A small pocket in a motor's casing holds the plug of its brake. It needs a lid that a fitter can take off on the machine and that keeps water out to IP67.

- The pocket is 16 mm across and opens in the middle of a flat boss, 25 mm square.
- The boss has four M2 threads, 5.8 mm deep, on a 19 mm square.
- Plug and socket stand 3 mm above the boss's face, within 5 mm of the centre. Some spare wire lies round them.
- The seal is a flat rubber ring, 22 mm outside, 16 mm inside, 2.0 mm thick. It must be pressed to 1.5 mm, however hard the screws are pulled.
- Hosed down daily; the casing is painted aluminium.
- 10,000 covers a year.

The seal's squeeze must not depend on the fitter, so the cover has a recess 1.5 mm deep for the rubber ring, and its rim comes down on metal. That gives 25% of squeeze every time. The recess is 22.4 mm across. The screws stand outside it, so their holes need no seals of their own.

The recess, a hollow and four stepped corners make this a job for a die casting in A380, painted like the casing. The outline is the boss's 25 mm square, with 1.5 degrees of draft.

The hollow rises 5.9 mm above the seat, which leaves 2.9 mm over the plug for wire, under a 2.2 mm roof. At the corners the cover drops from 8.1 to 5 mm, so M2 x 10 screws reach 5 mm into their threads. Two top edges are bevelled. The 2.4 mm screw holes are drilled in a jig.

The model, in CadQuery:

```python
"""Blank cover."""

import cadquery as cq

CLEAR = {2: 2.4, 2.5: 2.9, 3: 3.4, 4: 4.5}
GASKET = 1.5
GASKET_ROOM = 0.2  # between a gasket's edge and the metal that stops its joint
COVER = (25, 25)
COVER_SCREWS = (19, 19)
COVER_RIM_H, COVER_H, COVER_BEVEL, COVER_NOTCH = 5, 8.1, (3.5, 1.4), 4
POCKET_D, COVER_GASKET_D = 16, 22  # the pocket holds the brake's plug


def turned_over(z):
    """A place at z from which Z points the other way."""
    return cq.Workplane(cq.Plane((0, 0, z), (1, 0, 0), (0, 0, -1)))


def corner_fields(pitches, r):
    """Four squares that reach r inside the screws of a pattern, and out past its corners."""
    dx, dy = (pitch + 2 * (6 - r) for pitch in pitches)
    return cq.Sketch().rarray(dx, dy, 2, 2).rect(12, 12).reset().vertices().fillet(r)


def recess(body, d):
    """A gasket's room, from z = 0 up: the screws pull the rim round it down on metal."""
    return body.cut(cq.Workplane("XY").circle(d / 2 + GASKET_ROOM).extrude(GASKET, taper=2))


def cover_casting():
    """Z is up from its seat, Y along the motor."""
    (w, l), (run, drop) = COVER, COVER_BEVEL
    casting = (
        cq.Workplane("XY")
        .placeSketch(cq.Sketch().rect(w, l).vertices().fillet(1.8))
        .extrude(COVER_H, taper=1.5)
    )
    for side in (1, -1):
        bevel = (
            cq.Workplane("XZ")
            .polyline([
                (side * (w / 2 - run), COVER_H),
                (side * (w / 2 + run), COVER_H - 2 * drop),
                (side * (w / 2 + run), COVER_H),
            ])
            .close()
            .extrude(l, both=True)
        )
        casting = casting.cut(bevel)
    notches = (
        turned_over(COVER_H)
        .placeSketch(corner_fields(COVER_SCREWS, COVER_NOTCH))
        .extrude(COVER_H - COVER_RIM_H, taper=4)
    )
    casting = recess(casting.cut(notches), COVER_GASKET_D)
    pocket = (
        cq.Workplane("XZ")
        .polyline([(0, 0), (POCKET_D / 2, 0), (POCKET_D / 2 - 0.4, COVER_H - 2.2), (0, COVER_H - 2.2)])
        .close()
        .revolve(360, (0, 0, 0), (0, 1, 0))
        .faces(">Z")
        .edges()
        .fillet(1.5)
    )
    return casting.cut(pocket)


screw_holes = (
    cq.Workplane("XY")
    .rarray(*COVER_SCREWS, 2, 2)
    .circle(CLEAR[2] / 2)
    .extrude(COVER_RIM_H)
)
cover = cover_casting().cut(screw_holes)

result = cover
```
